A porch rail on a birdhouse wraps round to the end walls, where its three bars simply stop. This part holds those bar ends against the wall.

Measure from the wall's vertical centreline and from the floor. The bars are 6.35 mm round, lie flat against the wall's outer face at heights of 17, 33 and 49 mm, and end 103 mm from the centreline, coming from the outer side. The wall is 0.6 mm sheet with two 3.2 mm holes, 95 mm from the centreline, at heights of 21 and 45 mm.

The bars must slide in during assembly. Two posts, welded to the bars, are then screwed to the floor and keep the rail from sliding out again. After that, the rail must neither swing away from the wall nor tip up or down. Loads are perching birds and passing knocks. It stands in the weather, and the same part must serve left and right. 40,000 a year.

One pocket can hold all three ends. The section is a Z: a foot flat on the wall with two 3.2 mm rivet holes, a step outward, and a lip that covers the last 7 mm of the bars. The pocket is 6.65 mm deep, which gives a 6.35 mm bar 0.3 mm to slide in.

A plain Z would let the rail tip, so the lip has a tab at top and bottom, bent back toward the wall. The tabs leave about 0.7 mm beyond the outer bars. The clip is 41 mm high and symmetrical about the middle bar, so turning it over gives the other hand.

Loads are light, so 0.6 mm aluminium 3003 will do. A progressive die makes it, with 1.6 mm reliefs where the tabs meet the step. Tumbling takes off the burrs before painting.

CAD program (CadQuery, mm):

```python
"""Rail clip. A pocket for the ends of a rail; its two tabs keep the rail from tipping on its posts.

The origin is on the wall's outer face, at the end of the middle bar: 103 mm from the wall's centreline
and 33 mm above the floor. X points into the wall, Y toward the centreline and Z up.
"""

import cadquery as cq

SHEET = 0.6
RELIEF = 1.6
BAR_D = 6.35
BAR_END = 103
BAR_Z = (17, 33, 49)
KEEPER_H, KEEPER_LIP, KEEPER_FOOT = 41, 7, 13
KEEPER_PLAY, KEEPER_RIVET_Y, KEEPER_RIVET_Z = 0.3, 95, (21, 45)
RIVET_HOLE = 3.2

# Outer face of the lip, and length of the tabs along it
lip, tab = -BAR_D - KEEPER_PLAY - SHEET, KEEPER_LIP - RELIEF

# Foot, web and lip, with inside radii of SHEET
clip = (
    cq.Workplane("XY")
    .moveTo(0, KEEPER_FOOT + 2)
    .lineTo(0, 3 * SHEET)
    .tangentArcPoint((-2 * SHEET, SHEET), relative=False)
    .lineTo(lip + 2 * SHEET, SHEET)
    .tangentArcPoint((lip + SHEET, 0), relative=False)
    .lineTo(lip + SHEET, -KEEPER_LIP)
    .lineTo(lip, -KEEPER_LIP)
    .lineTo(lip, 0)
    .tangentArcPoint((lip + 2 * SHEET, 2 * SHEET), relative=False)
    .lineTo(-2 * SHEET, 2 * SHEET)
    .tangentArcPoint((-SHEET, 3 * SHEET), relative=False)
    .lineTo(-SHEET, KEEPER_FOOT + 2)
    .close()
    .extrude(KEEPER_H / 2 - 2 * SHEET, both=True)
)

# A square bend at the end of the lip
top = KEEPER_H / 2
flange = (
    cq.Workplane("XZ", origin=(0, -RELIEF, 0))
    .moveTo(lip, top - 4 * SHEET)
    .lineTo(lip, top - 2 * SHEET)
    .tangentArcPoint((lip + 2 * SHEET, top), relative=False)
    .lineTo(lip + BAR_D, top)
    .lineTo(lip + BAR_D, top - SHEET)
    .lineTo(lip + 2 * SHEET, top - SHEET)
    .tangentArcPoint((lip + SHEET, top - 2 * SHEET), relative=False)
    .lineTo(lip + SHEET, top - 4 * SHEET)
    .close()
    .extrude(tab)
)

result = (
    clip.union(flange)
    .union(flange.mirror("XY"))
    .copyWorkplane(cq.Workplane("YZ"))
    .pushPoints([(BAR_END - KEEPER_RIVET_Y, z - BAR_Z[1]) for z in KEEPER_RIVET_Z])
    .hole(RIVET_HOLE)
)
```
